The thin top cover of a welding carriage is weakened by a long slot, through which a torch bridge is carried. Reinforce it from above.

From the middle of the slot's rear edge, with y rearward: the slot is 174 mm long and runs from y -19 to 0. The cover's front edge is at y -31. Threaded inserts for M4 wait at x ±97, y 44 and x ±93, y -9. Two more M4 screws at x ±97, y 4 also hold a strip brush below the cover. Two button heads, 7.6 mm across, already stand on the cover at x ±50, y -25.

The bridge sweeps over everything out to x ±103, with its underside 4.5 mm above the cover. M4 button heads are 2.2 mm high. There is no working load, only hands, knocks and hot spatter. Yearly need: 200.

Height decides this part. Of the 4.5 mm under the bridge, the screw heads take 2.2, so at most 2.3 mm is left. A sheet of 1.5 mm keeps 0.8 mm of clearance over the heads.

The shape is a flat U of 206 x 83 mm. Its back lies along the slot's rear edge, and its two arms pass the slot's ends to the cover's front edge. The mouth stays open, 174 mm wide, because two screw heads already stand in front of the slot. A closed frame would need holes round them and a narrow strip that stiffens little.

Six holes of 4.5 mm fit the M4 screws. The two middle ones clamp the brush through the cover, so it needs no screws of its own.

5052-H32 sheet, laser-cut in one pass and anodised, needs no bend and no tool.

The model, in CadQuery:

```python
"""Slot plate. y = 0 lies 2 mm behind the slot's rear edge, so each y here is 2 less than in the brief; z = 0 is the cover's upper face."""

import cadquery as cq

CLEARANCE = {3: 3.4, 4: 4.5, 5: 5.5, 6: 6.6}
TOP_FRONT = -33
TOP_T = 1.5
SHIFT = 80
SLOT_Y = (-21, -2)
NECK_L = 12
SLOT_HALF = SHIFT + NECK_L / 2 + 1
PLATE_HALF, PLATE_BACK = 103, 50
PLATE_SCREWS = [(s * x, y) for x, y in ((97, 42), (93, -11)) for s in (-1, 1)]
BRUSH_SCREWS = [(s * 97, 2) for s in (-1, 1)]

side = [(SLOT_HALF, SLOT_Y[1]), (SLOT_HALF, TOP_FRONT), (PLATE_HALF, TOP_FRONT), (PLATE_HALF, PLATE_BACK)]
plate = (
    cq.Workplane("XY")
    .polyline(side + [(-x, y) for x, y in side[::-1]])
    .close()
    .extrude(TOP_T)
)
plate = plate.edges("|Z").edges("<Y").fillet(1)
plate = plate.edges("|Z").edges(">Y").fillet(2)
plate = (
    plate.faces(">Z")
    .workplane(origin=(0, 0, TOP_T))
    .pushPoints(PLATE_SCREWS + BRUSH_SCREWS)
    .hole(CLEARANCE[4])
)

result = plate
```
